In a servo motor, a 6204 bearing (47 mm outside) sits in a blind seat of the front shield, its rear face 1.95 mm below the seat's rim. A shim between the bearing and the seat's shoulder, nominally 0.5 mm thick, is picked at assembly to set that depth. Design the piece that clamps its outer ring from behind against 200 N of thrust. The rotor hides it during assembly: shaft, bearing and this piece go in together, and four M4 × 35 screws then reach it from the front on a 55 mm circle. The shaft is 26 mm across here and steps up to 29 mm at 8 mm behind the bearing. In line with one screw, the shield has an axial rib, 3.7 mm wide at the rim, that starts 36 mm from the axis and reaches 20 mm behind the bearing. The room round the piece has a 45 mm radius. We need 10,000 a year.

Nobody can turn this piece by hand once the rotor is in, so it has to find its own angle. A fork with a 4.1 mm slot straddles the 3.7 mm rib before the bearing enters its seat, and that brings the four threads in line with the screws.

The plate is 68 mm across and 5 mm thick, which gives an M4 thread seven turns. A pilot ring of 46.8 mm enters the seat. It is relieved to 41 mm inside, so it presses on the outer ring and not on the seal. At 2 mm high it stands 0.05 mm more than the bearing is sunk, so the screws squeeze the ring before the plate meets the rim. A 6204 may be up to 0.12 mm narrower than its nominal 14 mm, and the sintered pilot varies too, so the shim is picked to suit both.

The 27 mm bore clears the shaft by 0.5 mm a side but won't pass the 29 mm step, which keeps the cap from sliding away. Fork, pilot and bore all face one way, so the cap is pressed and sintered in steel, and only the threads are cut.

The model, in FreeCAD:

```python
"""Bearing cap."""

import FreeCAD as App
import Part
from FreeCAD import Vector

LEAD_IN = 0.5
CAP_CIRCLE = 55
RELIEF_D = 41
FRONT_BEARING = (20, 47, 14)
CAP_D = 68
CAP_BORE = 27
CAP_T = 5
CAP_PILOT = 2
CAP_PLAY = 0.2
GUIDE_R = 36
FORK_GAP, FORK_W, FORK_TO = 4.1, 13, 41


def half_section(*corners):
    """A profile (radius, z) to revolve about Z."""
    points = [Vector(r, 0, z) for r, z in corners]
    return Part.Face(Part.makePolygon(points + points[:1]))


def hole(radius, x=0, y=0):
    """A cutter through the whole cap."""
    return Part.makeCylinder(radius, CAP_PILOT + CAP_T + 2, Vector(x, y, -1))


def cap_plate(z=0):
    """A disc with a fork on its X axis."""
    disc = Part.makeCylinder(CAP_D / 2, CAP_T, Vector(0, 0, z))
    fork = Part.makeBox(FORK_TO, FORK_W, CAP_T, Vector(0, -FORK_W / 2, z))
    gap = Part.makeBox(FORK_W, FORK_GAP, CAP_T + 2, Vector(GUIDE_R - 1, -FORK_GAP / 2, z - 1))
    plate = disc.fuse(fork).cut(gap).removeSplitter()
    # the upright edges of the fork, its roots included
    corners = [
        e for e in plate.Edges
        if abs(e.CenterOfMass.z - (z + CAP_T / 2)) < 0.01
        and e.CenterOfMass.x > CAP_D / 2 - 1
        and abs(e.CenterOfMass.y) > 1
    ]
    return plate.makeFillet(0.8, corners)


def cap_blank():
    """As sintered: its pilot enters the bearing's seat and bears on the outer ring alone."""
    pilot, relief = (FRONT_BEARING[1] - CAP_PLAY) / 2, RELIEF_D / 2
    ring = half_section(
        (relief, 0), (pilot - LEAD_IN, 0), (pilot, LEAD_IN), (pilot, CAP_PILOT), (relief, CAP_PILOT)
    ).revolve(Vector(0, 0, 0), Vector(0, 0, 1), 360)
    return cap_plate(CAP_PILOT).fuse(ring).cut(hole(CAP_BORE / 2))


r = CAP_CIRCLE / 2
screw_holes = [hole(4 / 2, x, y) for x, y in ((r, 0), (0, r), (-r, 0), (0, -r))]
cap = cap_blank().cut(screw_holes).removeSplitter()

result = cap
Part.show(result)
```
